- Closes the back of a small servo joint's motor housing and centres the rotor shaft's rear bearing within 0.03 mm.
- Datum: the housing's rear face, z = 0, with z pointing away from the motor. Angles run anticlockwise as seen from the motor.
- Housing: seat Ø54 H7, 5.3 mm deep; three M3 threads on Ø60.5 at 90°, 210° and 330°; a Ø3 pin at 120° on the same circle, 4 mm proud.
- The winding, Ø49, ends at z = -2.5. Its three leads come out at 0°, radius 23.5.
- Bearing 37 x 7, from z = -0.2 to 6.8, free to slide. A spring pushes it toward the motor with 60 N.
- Brake, 0.5 N m: face at z = 9, three M3 screws on Ø45 at 30°, 150° and 270°.
- Three circuit board posts with Ø5.03 h7 x 6 studs, pressed in, on Ø57 at 60°, 180° and 300°.
- A wire post, 6 mm wide, with an M3 screw at radius 29.5, 240°.
- All of it passes a Ø67 bore. 900 a year.

Centring decides this part. It is turned from 6061-T6 bar, with spigot and bearing bore cut in one chucking so that they share an axis.

The spigot is drawn as 54.03 h7 in the 54 H7 seat. It runs from 0.03 mm tight to 0.03 mm loose, so the shield sits off centre by 0.015 mm at most. It alone centres the shield. The pin enters a radial slot 3.1 mm wide and only sets the angle, so the two don't fight.

The bearing bore is drawn at 37.01 mm and ends at a thin lip, 0.4 mm beyond the bearing, which leaves it free to float. It has no tolerance yet, and must be held to 37 H6, 37.000 to 37.016 mm, before it is made. The bearing may be 0.011 mm under size, so it then lies off centre in its bore by 0.0135 mm at most. With the spigot's 0.015 mm that makes 0.0285 mm. The 0.0015 mm left is too little for the offset that spigot and bore may have even from one chucking, so the spigot must be held to 54.03 h6, 54.011 to 54.030 mm. It then sits off centre by 0.0095 mm at most, which makes 0.023 mm and leaves 0.007 mm for that offset. Inside the spigot a 50.5 mm pocket stays 0.75 mm clear round the winding and 1 mm behind it.

The plate is 9 mm thick outside the spigot, enough for post holes reamed to 5 H7, 6.5 mm deep, which grip the studs by 0.006 to 0.03 mm. An 8 mm notch at 0° lets the motor leads out. A slot 1 mm deep stops the wire post from turning on its single screw.

The part in CadQuery (millimetres):

```python
"""End shield 17. Here z points toward the motor, and the housing's rear face, the brief's z = 0, lies at z = -27."""

import math
import cadquery as cq

CLEARANCE = {2.5: 2.9, 3: 3.4, 4: 4.5, 5: 5.5, 10: 11}
DOWEL_D = 3
DOWEL_LEAD_IN = 0.4
LINK_PLAY = 0.12
TRUE_PLAY = 0.01
LEAD_IN = 0.5
BEARING_D = 37
BEARING_W = 7
BEARING_SHOULDER = 34
REAR_BEARING_Z = -33.8
BEARING_FLOAT = 0.4
CAN_END = -27
SHIELD_END = -36
SHIELD_T = 10.5
SHIELD_SPIGOT = 5
SHIELD_GRIP = 0.03  # the spigot (h7) over its seat (H7), at their tightest
SHIELD_H = CAN_END - SHIELD_END + SHIELD_SPIGOT
DOWEL_SLOT_W, DOWEL_FLOAT = DOWEL_D + 0.1, 0.5  # the spigot alone centres the end shield; its dowel only clocks it, in a radial slot
PILLAR_STUD = (5, 6)
NOTCH_W = 8
SHIELD_ANGLES, BRAKE_ANGLES, PILLAR_ANGLES = (90, 210, 330), (30, 150, 270), (60, 180, 300)
SHIELD_DOWEL_ANGLE = 120
ARM_ANGLE = 240
ARM_W = 6
LEG_W = 7
LEG_SLOT = 1

MOTOR_D = 52
CAN_D = 67
BRAKE_D = 43
SHIELD_SEAT = MOTOR_D + 2
SHIELD_SPIGOT_D = SHIELD_SEAT + SHIELD_GRIP
SHIELD_PCD = (SHIELD_SEAT + CAN_D) / 2
DOWEL_SLOT_R = SHIELD_PCD / 2 - DOWEL_FLOAT
BRAKE_PCD = BRAKE_D + 2
LEAD_R = MOTOR_D / 2 - 2.5
NOTCH_R = LEAD_R + 1
BOARD_PCD = 57  # circle of the posts
LEG_R = BOARD_PCD / 2 + 1  # the wire post's screw


def circle_of(pcd, angles):
    """Points on a bolt circle, as seen on the rear face, where y is reversed."""
    return [(pcd / 2 * math.cos(math.radians(a)), -pcd / 2 * math.sin(math.radians(a))) for a in angles]


def shield_body():
    c = 0.3
    lip = REAR_BEARING_Z + BEARING_W + BEARING_FLOAT
    return (
        cq.Workplane("XY", origin=(0, 0, SHIELD_END))
        .circle((CAN_D - 0.5) / 2)
        .extrude(CAN_END - SHIELD_END)
        .edges("%CIRCLE")
        .chamfer(c)
        .faces(">Z")
        .workplane()
        .circle(SHIELD_SPIGOT_D / 2)
        .extrude(SHIELD_SPIGOT)
        .faces(">Z")
        .edges()
        .chamfer(LEAD_IN)
        .faces(">Z")
        .workplane()
        .cboreHole(BEARING_SHOULDER, MOTOR_D - 1.5, SHIELD_H - SHIELD_T)
        .faces(">Z")
        .edges(cq.selectors.RadiusNthSelector(0))
        .chamfer(c)
        .faces("<Z")
        .workplane()
        .hole(BEARING_D + TRUE_PLAY, lip - SHIELD_END)
        .faces("<Z")
        .edges(cq.selectors.RadiusNthSelector(0))
        .chamfer(c)
    )


def end_shield():
    rear = cq.Workplane(cq.Plane(origin=(0, 0, SHIELD_END), xDir=(1, 0, 0), normal=(0, 0, -1)))
    part = (
        shield_body()
        .copyWorkplane(rear)
        .pushPoints(circle_of(SHIELD_PCD, SHIELD_ANGLES))
        .hole(CLEARANCE[3])
        .pushPoints(circle_of(BRAKE_PCD, BRAKE_ANGLES) + circle_of(2 * LEG_R, [ARM_ANGLE]))
        .hole(3)
        .pushPoints(circle_of(BOARD_PCD, PILLAR_ANGLES))
        .cskHole(PILLAR_STUD[0], PILLAR_STUD[0] + 2 * DOWEL_LEAD_IN, 90, PILLAR_STUD[1] + 0.5)
    )

    base = cq.Workplane("XY", origin=(0, 0, SHIELD_END))
    # the motor leads' way
    notch = base.pushPoints([(NOTCH_R + 10, 0)]).slot2D(20 + NOTCH_W, NOTCH_W).extrude(SHIELD_H)
    # the dowel's slot
    dowel_slot = (
        base.polarArray(DOWEL_SLOT_R + 10, SHIELD_DOWEL_ANGLE, 360, 1)
        .slot2D(20 + DOWEL_SLOT_W, DOWEL_SLOT_W)
        .extrude(CAN_END - SHIELD_END)
    )
    # the wire post's slot
    leg_slot = (
        cq.Workplane("XY", origin=(0, 0, SHIELD_END))
        .polarArray(LEG_R - LEG_W / 2 + 15, ARM_ANGLE, 360, 1)
        .slot2D(30 + ARM_W + LINK_PLAY, ARM_W + LINK_PLAY)
        .extrude(LEG_SLOT)
    )
    return part.cut(notch).cut(dowel_slot).cut(leg_slot)


result = end_shield()
```
